Hot meals ride on this removable shelf in a moving cabinet.

- Datum: centre of the cabinet, at the height of the ledges that carry the shelf; y to the rear.
- Side walls at x ±298, each with a ledge 20 mm wide from y −275 to 275. The back wall is at y 298.
- One GN 1/1 tray, 530 (x) x 325 (y) mm, 25 kg.
- A stiffening angle, 20 x 20 x 1 mm, will be spot-welded across the underside in the middle, and a tray stop on top at y 165.
- The tray must not slide out at the front when the doors open, nor the shelf come off its ledges when a tray is pulled.
- Wiped with kitchen cleaners; food contact.
- 900 a year.

Food contact and daily cleaning call for stainless 304. Sheet 1 mm thick is laser-cut and bent twice, which leaves the ends open and easy to wipe. The four free corners of the two bent edges are rounded to 3 mm and all cut edges deburred, because square corners and sharp edges can cut a hand that takes a tray, wipes the shelf or lifts it out.

The shelf is 590 x 570 mm: 3 mm free at each wall, and 17 mm of bearing on each ledge. The front edge turns up 18 mm and stops the tray. The rear edge turns down 18 mm and hooks behind the ledges' ends, so a pull on a tray brings the shelf 9 mm forward of its middle position at most. To take it out, one lifts it first.

Both bends also stiffen the sheet over its 556 mm span. A 250 N load makes 250 × 556 / 8 = 17 N m. If the middle angle takes half, each edge takes about 4 N m. An 18 mm lip with 20 mm of sheet beside it then sees some 50 MPa, well within what the steel bears.

CAD program (build123d, mm):

```python
"""Shelf."""

from build123d import *

SHELF_W = 590
SHELF_D = 570
SHELF_T = 1
SHELF_LIP = 18
SHELF_CORNER = 3  # radius of the free corners of lip and flange


def outline(*points, plane=Plane.XY):
    """A polygon of (x, y) corners; a third number rounds that corner."""
    with BuildSketch(plane) as sketch:
        Polygon(*[p[:2] for p in points], align=None)
        for x, y, r in [p for p in points if len(p) > 2 and p[2]]:
            fillet(sketch.vertices().sort_by_distance((x, y, 0))[0], r)
    return sketch.sketch


def bent(plane, t, *line, r=None):
    """The section of bent sheet that lies t thick to the left of a line; bends have an inside radius of one thickness."""
    r, points = r or t, [Vector(p) for p in line]
    ways = [(b - a).normalized() for a, b in zip(points, points[1:])]
    near, far = [], []
    for p, a, b in zip(points, [ways[0], *ways], [*ways, ways[-1]]):
        q, turn = p + Vector(-a.Y - b.Y, a.X + b.X) * (t / (1 + a.dot(b))), a.cross(b).Z
        near.append((p.X, p.Y, r + t if turn > 0.01 else r if turn < -0.01 else 0))
        far.append((q.X, q.Y, r if turn > 0.01 else r + t if turn < -0.01 else 0))
    return outline(*near, *far[::-1], plane=plane)


def stretch(section, way, start, end, mode=Mode.ADD):
    """Extrudes a section that lies through the origin from start to end along a direction."""
    extrude(section.moved(Location(Vector(way) * start)), amount=end - start, dir=way, mode=mode)


X = (1, 0, 0)

y, t = SHELF_D / 2, SHELF_T
with BuildPart() as shelf:  # its front lip stands up and stops the trays; its rear flange hooks behind the ledges' ends
    stretch(bent(Plane.YZ, t, (y, t - SHELF_LIP), (y, t), (t - y, t), (t - y, t + SHELF_LIP)), X, -SHELF_W / 2, SHELF_W / 2)
    across = shelf.edges().filter_by(Axis.Y).group_by(Axis.Z)
    fillet(across[0] + across[-1], SHELF_CORNER)  # hands meet these corners; all cut edges are deburred too

result = shelf.part
```
